An electrical cabinet in a powder-coating hall has a service opening in its sloping roof. It needs a lid that keeps the cabinet at IP54.

The roof leans at 35 degrees and is 220 mm wide. Everything is measured from the opening's centre. The opening is 134 mm down the slope by 156 mm across, with 8 mm corners. A foam strip 10 mm wide and 3 mm thick surrounds it. Four threaded M5 standoffs, 7.1 mm in diameter, rise 2 mm above the roof at 164 mm (down the slope) by 186 mm (across). The roof's lower edge is 120 mm away.

The lid comes off only for work on the wiring, and hands will touch its edges. We make 200 cabinets a year.

A flat plate is enough, because the standoffs already decide how far the foam is squeezed: from 3 mm to 2. The lid only has to stay flat between screws up to 186 mm apart while the foam pushes back. It is therefore 3 mm DC01, eight times as stiff as 1.5 mm sheet.

It measures 188 x 210 mm, which puts 12 mm of metal outside each screw's centre and stays within the 220 mm roof. The foam's outer edge is at 77 x 88 mm from the centre, and the standoffs begin just beyond it. The four 5.5 mm holes therefore lie outside the seal. The standoffs' threads pass through the roof, so the screws are set in sealant.

The blank is laser-cut with 3 mm corners and has no folds. It is small enough to tumble, which breaks all its edges at once, and is then powder-coated. The seats of the four screw heads are masked from the coat: on bare metal there, the screws earth the lid through the standoffs, which paint and foam would otherwise prevent.

The part in build123d (millimetres):

```python
"""Roof hatch.

x runs down the slope from the roof's upper edge, so the opening's centre is at x = 288; z = 0 is the lid's underside.
"""

from build123d import *

STANDING = (Align.CENTER, Align.CENTER, Align.MIN)
HEAVY_SHEET = 3
CLEAR = {3: 3.2, 4: 4.5, 5: 5.5, 6: 6.6, 8: 9, 10: 11, 12: 13, 16: 17}
HATCH_L = 188
HATCH_W = 210
HATCH_AT = 288
HATCH_LAP = 24


def level(z):
    """Sketch plane (x, y) that faces up."""
    return Plane.XY.offset(z)


def grid(u_span, v_span, u=0, v=0):
    """The corners of a hole pattern about (u, v); a span of 0 gives a pair."""
    return [(u + a, v + b) for a in sorted({-u_span / 2, u_span / 2}) for b in sorted({-v_span / 2, v_span / 2})]


def bosses(plane, diameter, height, *spots, mode=Mode.ADD):
    """Round bosses that stand on a plane."""
    with Locations(*[plane.location * Pos(*spot) for spot in spots or [(0, 0)]]):
        Cylinder(diameter / 2, height, align=STANDING, mode=mode)


def holes(plane, diameter, depth, *spots):
    """Holes from a plane, along its normal."""
    bosses(plane, diameter, depth, *spots, mode=Mode.SUBTRACT)


HATCH_SPOTS = grid(HATCH_L - HATCH_LAP, HATCH_W - HATCH_LAP, HATCH_AT)

with BuildPart() as hatch:
    with BuildSketch():
        with Locations((HATCH_AT, 0)):
            RectangleRounded(HATCH_L, HATCH_W, 3)
    extrude(amount=HEAVY_SHEET)
    holes(level(0), CLEAR[5], HEAVY_SHEET, *HATCH_SPOTS)

result = hatch.part
```
